Three cables end at the back of a robot's steel frame, and their panel sockets need a support. Zero is the corner where the rear rail's top, 50 mm wide, meets the inner face of the right post.

Each socket has an M20 thread, a 24 mm flange that bears from below and a nut on top, 28 mm across its corners. The socket reaches 28 mm below the face it bears on, and a 6 mm cable must turn away beneath it. Plugs go in from above by hand, with up to 50 N. The sockets stand in a row along the rail, with the nuts free of each other. The support joins the steel frame permanently and is coated with it, but the sockets' metal shells bond the frame to the controller's earth, so their flanges must bear on bare steel. We build ten robots a year, with one support each.

One strip of 3 mm S235, laser cut with its holes and folded once, does the job. The shelf runs 114 mm from the post, and its leg stands on the rail, so it is held at both ends. With 50 N in the middle, the section beside a hole sees 50 × 114/4 / (19.5 × 3²/6) = 49 MPa.

The leg is 61 mm high. Under the 3 mm sheet that leaves 58 mm: 28 mm for the socket and 30 mm for the cable to turn. A width of 40 mm leaves 5 mm of rail on each side for the weld.

The holes are 20.5 mm, at 22, 55 and 88 mm from the post. The 33 mm pitch keeps 5 mm between nut corners. The bend has a 3 mm inside radius, equal to the sheet's thickness. Before coating, a circle of 25 mm is masked round each hole on the underside, which keeps the steel bare under the 24 mm flange.

The part in CadQuery (millimetres):

```python
"""Socket shelf. The shelf's top is z = 0; its leg stands on the rear rail at x = 0, and its far end meets the post."""

import cadquery as cq

SHELF_W, SHELF_L, SHELF_LEG, SHELF_T = 40, 114, 61, 3
SOCKET_D, SOCKET_PLAY, SOCKET_FIRST, SOCKET_PITCH = 20, 0.5, 26, 33  # GX20 circular sockets

SOCKET_AT = [SOCKET_FIRST + k * SOCKET_PITCH for k in range(3)]

shelf = (
    cq.Workplane("XZ")
    .polyline([(0, 0), (0, -SHELF_LEG), (SHELF_T, -SHELF_LEG), (SHELF_T, -SHELF_T), (SHELF_L, -SHELF_T), (SHELF_L, 0)])
    .close()
    .extrude(SHELF_W / 2, both=True)
    .edges(cq.selectors.NearestToPointSelector((SHELF_T, 0, -SHELF_T)))
    .fillet(SHELF_T)
    .edges(cq.selectors.NearestToPointSelector((0, 0, 0)))
    .fillet(2 * SHELF_T)
)
shelf = (
    shelf.copyWorkplane(cq.Workplane("XY"))
    .pushPoints([(x, 0) for x in SOCKET_AT])
    .hole(SOCKET_D + SOCKET_PLAY, SHELF_T)  # panel hole of a GX20 socket
)

result = shelf
```
